A robot's wrist swings ±140° on a hollow steel shaft, and a bundle of thin wires, 5 mm across, has to follow it into the shaft. The thickest of them is a screened pair, 2.2 mm across. The wires lie in a loose coil round the axis. I need the piece on the shaft's end that the coil winds on. It must hold the bundle, so that the swing bends the wires and does not twist them, and lead them into the bore.

Measure from the shaft's end face, outward. The face is 43 mm across with a 17 mm bore, free for 13 mm inward. Four screw heads lie 1 mm below the face on a 30 mm circle; keep the wires off them. The coil's centre line lies 5 to 12.5 mm above the face. A fixed cover leaves a round room of 32 mm radius and 19 mm height.

Only the pull of the wires loads it. We need 800 a year.

The wires need a smooth surface to wind on, a grip beside it and a way into the bore. One piece with all three has undercuts, and at 800 a year a mould with slides is hard to justify, so I print it in PA12 powder. The powder leaves a grainy skin that would chafe the wires, so the prints must be vapour-smoothed before use.

A spigot 16.8 mm across and 10 mm long lines the bore and leaves a thin gap for adhesive. The flange, 58 mm across, covers the screw heads and carries the coil; it stays 3 mm inside the cover's wall. The drum is 31 mm across with a 2 mm wall and ends at 16.5 mm, under the 19 mm ceiling.

On one side the wall is cut down to 6 mm, so the wires can turn inward to the bore. There a post carries an eye with a 5 mm bore, 17 mm from the axis and 12.5 mm up. The wires are laid in through a 2 mm slit in its top, so no plug has to pass the eye. The screened pair is 0.2 mm wider than the slit; a push of 2 to 3 N springs the eye open that far.

The wires bend over the rims of the eye's bore at every swing, and square rims would chafe them there. Both rims are therefore rounded by 1 mm, which leaves 0.5 mm of the eye's 1.5 mm wall flat.

The part in FreeCAD (millimetres):

```python
"""Cable drum."""

import FreeCAD as App
import Part
from FreeCAD import Vector

LEAD = 0.5
TRUNNION_BORE = 17
CABLE_DRUM = (27, 31, 16.5)  # bore, d, width
DRUM_FLANGE = 58
EYE = (5, 8, 5)  # bore, d, width
EYE_AT = (17, 0, 12.5)
EYE_RIM = 1  # radius of both rims of its bore, over which the wires bend


def turned(profile):
    """A solid of revolution about Z through points (radius, z)."""
    points = [Vector(r, 0, z) for r, z in profile]
    face = Part.Face(Part.makePolygon(points + points[:1]))
    return face.revolve(Vector(0, 0, 0), Vector(0, 0, 1), 360)


def rod(d, y0, y1, spot):
    """A cylinder along Y at spot (x, z), with its seam on top."""
    x, z = spot
    cylinder = Part.makeCylinder(d / 2, y1 - y0, Vector(x, y0, z), Vector(0, 1, 0))
    cylinder.rotate(Vector(x, 0, z), Vector(0, 1, 0), -90)
    return cylinder


spigot, (bore, d, top), (x, _, z) = TRUNNION_BORE / 2 - 0.1, CABLE_DRUM, EYE_AT
eye_bore, eye_d, eye_width = EYE

part = turned([(spigot - 1.5, -10), (spigot - LEAD, -10), (spigot, LEAD - 10), (spigot, 0), (DRUM_FLANGE / 2, 0), (DRUM_FLANGE / 2, 1.2), (d / 2, 2), (d / 2, top),
               (bore / 2, top), (bore / 2, 2), (spigot, 1.5), (spigot - 1.5, 0)])

# one half of the wall is cut down to z = 6
window = Part.makeBox(d, 2 * d, top - 2, Vector(0, -d, 6))
window = window.makeFillet(3, [e for e in window.Edges if e.BoundBox.YLength > d])
part = part.cut(window).removeSplitter()

# post with a round top, rooted in the flange, that carries the eye
y = -eye_width / 2
a, b = Vector(d / 2 - 3, y, 1.6), Vector(d / 2, y, 1.6)
c, e = Vector(d / 2, y, z), Vector(d / 2 - 3, y, z)
post = Part.Face(Part.Wire([
    Part.LineSegment(a, b).toShape(),
    Part.LineSegment(b, c).toShape(),
    Part.Arc(c, Vector(d / 2 - 1.5, y, z + 1.5), e).toShape(),
    Part.LineSegment(e, a).toShape(),
])).extrude(Vector(0, eye_width, 0))
part = part.fuse(post).removeSplitter()
part = part.fuse(rod(eye_d, -eye_width / 2, eye_width / 2, (x, z))).removeSplitter()
part = part.cut(rod(eye_bore, -eye_width, eye_width, (x, z)))

rims = [e for e in part.Edges if isinstance(e.Curve, Part.Circle) and abs(e.Curve.Radius - eye_bore / 2) < 1e-4]
part = part.makeFillet(EYE_RIM, rims)

# slit through the top of the eye
part = part.cut(Part.makeBox(2, 2 * eye_width, top + 1 - z, Vector(x - 1, -eye_width, z)))

result = part.removeSplitter()
Part.show(result)
```
